- Sloping front skin at the foot of a machine's cabinet side, seen by everyone who loads a sheet. 120 a year.
- Datum: floor, the machine's foremost edge, and the skin's inner end. Sizes are (across, back, up).
- A cabinet cover joins it along the line from (570, 185, 645) to (570, 23, 115) and on to (620, 64, 70), and along the top edge from 381 to 570 across. The joint must not show.
- Below 115 up, the skin draws back to leave room for feet.
- The inner end is seen from the front and must look closed.
- A 6 mm stay stands behind it at 120 across, 3 mm behind the skin's outer face, measured level. It backs the skin against kicks.

The stay limits the thickness. The skin leans by 17°, so sheet of thickness t takes t / cos 17° on the level. At 2 mm that is 2.1 mm, which leaves 0.9 mm for paint and error; 3 mm sheet would take 3.14 mm and foul the stay. So it is 2 mm DC01, and near the stay a kick bends it no further than that gap.

One blank gives three faces. The slope is 570 mm wide and 554 mm long. At its foot the toe folds back by about 60° to make room for shoes. At the inner end a cheek folds back square, as far as 35 mm behind the top edge, and closes the view. Only the short seam between toe and cheek is left to weld.

Toward the cabinet cover the edges are cut for a corner weld, ground flush so that the joint disappears under the paint. Those edges stay sharp over their whole length, except for the back corner of the top edge, which is brushed to 0.3 mm like most others.

CAD program (build123d, mm):

```python
"""Right plinth. x is measured from the middle of the machine, so the skin's inner end is at x = 730; y and z start at the brief's datum."""

import math
from build123d import *

SKIRT_Z = 70
SHOULDER_Z = 595
STRIP_LOW = 645
CORNER_X = 730
RED_X = 1110
SIDE_X = 1160
CABINET_X = 1350
SHEET = 2
EDGE_BREAK, RELIEF = 0.3, 5  # of the covers' cut edges, and the longest edge of a corner's relief
RAKE = 17  # the front leans back by this angle
PLINTH_Z = 115
PLINTH_TOP_Y = 185
BEVEL_Y = 55
BAY_WALLS = [330 + 811 * k for k in range(6)]
BACK = (0, 1, 0)
BOTH = (1, -1)
CUT = Mode.SUBTRACT


def tan(degrees):
    return math.tan(math.radians(degrees))


def shifted(points, offsets, normal):
    """A polygon with each edge moved inward by its offset."""
    inward = [normal.cross((b - a).normalized()) for a, b in zip(points, points[1:] + points[:1])]
    corners = []
    for k, p in enumerate(points):
        m, n, a, b = inward[k - 1], inward[k], offsets[k - 1], offsets[k]
        c = m.dot(n)
        corners.append(p + m * ((a - b * c) / (1 - c * c)) + n * ((b - a * c) / (1 - c * c)))
    return corners


def folded(faces, t, inside, radii={}, beside=()):
    """Sheet metal from the outlines of its outer faces. Each face is bent off the first earlier one that shares an edge with it, at an inner radius
    of t or radii[its index]. Other shared edges, also those with the faces of pieces beside it, are left open for a corner weld."""
    faces = [[Vector(p) for p in face] for face in [*faces, *beside]]
    own = len(faces) - len(beside)
    turn = [sum((a.cross(b) for a, b in zip(f, f[1:] + f[:1])), Vector()).normalized() for f in faces]
    edges = [list(zip(f, f[1:] + f[:1])) for f in faces]
    out = {0: turn[0] if turn[0].dot(Vector(inside)) < 0 else -turn[0]}
    trim, bends = [[0] * len(f) for f in faces], []
    for j in range(1, len(faces)):
        for i in range(min(j, own)):
            for m, (a, b) in enumerate(edges[i]):
                for n, (c, d) in enumerate(edges[j]):
                    e = (b - a).normalized()
                    reach = sorted(((c - a).dot(e), (d - a).dot(e)))
                    if max((c - a).cross(e).length, (d - a).cross(e).length) > 1e-4 or min(reach[1], (b - a).length) - max(reach[0], 0) < 1:
                        continue
                    away, onward = -turn[i].cross(e), turn[j].cross((d - c).normalized())
                    angle = away.get_angle(onward)
                    if j < own and j not in out:
                        hinge, convex = away.cross(onward).normalized(), onward.dot(out[i]) < 0
                        skin = radii.get(j, t) + t * convex
                        out[j] = out[i].rotate(Axis((0, 0, 0), hinge), angle)
                        trim[i][m] = trim[j][n] = skin * tan(angle / 2)
                        bends.append((i, m, j, n, hinge, angle, out[i] * (-skin if convex else skin)))
                    else:
                        trim[i][m] = trim[j][n] = t * tan(angle / 2) + (0.15 if j < own else 0.03)
    flats = [shifted(faces[k], trim[k], turn[k]) for k in range(own)]
    with BuildPart(mode=Mode.PRIVATE) as sheet:
        solids = [Solid.extrude(Face(Wire.make_polygon(flat)), out[k] * -t) for k, flat in enumerate(flats)]
        for i, m, j, n, hinge, angle, to_centre in bends:
            a, b = flats[i][m], flats[i][(m + 1) % len(flats[i])]
            e = (b - a).normalized()
            reach = sorted((flats[j][k % len(flats[j])] - a).dot(e) for k in (n, n + 1))
            a, b = a + e * max(reach[0], 0), a + e * min(reach[1], (b - a).length)
            root = Face(Wire.make_polygon([a, b, b - out[i] * t, a - out[i] * t]))
            solids.append(Solid.revolve(root, angle, Axis(a + to_centre, hinge)))
        add(solids[0].fuse(*solids[1:], tol=1e-5))
    return sheet.part


def break_edges(sheet, size, stepped=False, seam=lambda middle: False):
    """Breaks a sheet's cut edges on both skins, as brushing the flat blank does; size 0 leaves it as cut. Round holes and the reliefs of corners are left.
    stepped: its bends end in small steps, so each straight edge is bevelled by itself. seam: tells by their middles the edges that a corner weld fills."""
    if not size:
        return
    faces_at, skins, cut = {}, [], {}
    for face in sheet.faces():
        for edge in face.edges():
            faces_at.setdefault(edge, []).append(face)
    for _ in BOTH:
        skin = [max((face for face in sheet.faces() if face not in skins), key=lambda face: face.area)]
        for face in skin:
            for edge in face.edges():
                other = next(f for f in faces_at[edge] if f != face)
                normals = face.normal_at(edge @ 0.5), other.normal_at(edge @ 0.5)
                if normals[0].dot(normals[1]) > 0.999:
                    skin += [other] * (other not in skin)
                elif edge.length > RELIEF and not edge.is_closed and not seam(edge @ 0.5):
                    cut[edge] = normals
        skins += skin
    if stepped:
        wedge = lambda p, m, n: Face(Wire.make_polygon([p + (0.1 * m - 1.1 * n) * size, p + (0.1 * n - 1.1 * m) * size, p + 0.1 * (m + n) * size]))
        add([Solid.extrude(wedge(edge @ 0, *normals), edge @ 1 - edge @ 0) for edge, normals in cut.items() if edge.geom_type == GeomType.LINE], mode=CUT)
    else:
        chamfer(list(cut), size)


def plinth_y(z):
    return PLINTH_TOP_Y - (STRIP_LOW - z) * tan(RAKE)


def bevel_faces(inner, outer, rear):
    """The bevels along the front and the top of the cabinet cover."""
    foot, knee = (outer, plinth_y(SKIRT_Z) + BEVEL_Y, SKIRT_Z), (outer, plinth_y(SHOULDER_Z) + BEVEL_Y, SHOULDER_Z)
    peak = (inner, PLINTH_TOP_Y, STRIP_LOW)
    return [foot, knee, peak, (inner, plinth_y(PLINTH_Z), PLINTH_Z)], [knee, (outer, rear, SHOULDER_Z), (inner, rear, STRIP_LOW), peak]


def plinth_faces(inner, outer):
    chin, under = plinth_y(PLINTH_Z), plinth_y(SKIRT_Z) + BEVEL_Y
    slope = [(CORNER_X, PLINTH_TOP_Y, STRIP_LOW), (inner, PLINTH_TOP_Y, STRIP_LOW), (inner, chin, PLINTH_Z), (CORNER_X, chin, PLINTH_Z)]
    toe = [(CORNER_X, chin, PLINTH_Z), (inner, chin, PLINTH_Z), (outer, under, SKIRT_Z), (CORNER_X, under, SKIRT_Z)]
    cheek = [(CORNER_X, y, z) for y, z in ((PLINTH_TOP_Y, STRIP_LOW), (chin, PLINTH_Z), (under, SKIRT_Z), (PLINTH_TOP_Y + 35, SKIRT_Z), (PLINTH_TOP_Y + 35, STRIP_LOW))]
    return slope, toe, cheek


WEDGE_X = CABINET_X - (SIDE_X - RED_X)
WEDGE_TOP = [(RED_X + 1, PLINTH_TOP_Y, STRIP_LOW), (WEDGE_X, PLINTH_TOP_Y, STRIP_LOW), (WEDGE_X, BAY_WALLS[0], STRIP_LOW), (RED_X + 1, BAY_WALLS[0], STRIP_LOW)]
edge = EDGE_BREAK

with BuildPart() as plinth:
    add(folded(plinth_faces(WEDGE_X, CABINET_X), SHEET, BACK, beside=[bevel_faces(WEDGE_X, CABINET_X, BAY_WALLS[0])[0], WEDGE_TOP]))
    break_edges(plinth, edge, seam=lambda p: p.X > WEDGE_X - SHEET or p.Z > STRIP_LOW - SHEET)

result = plinth.part
```
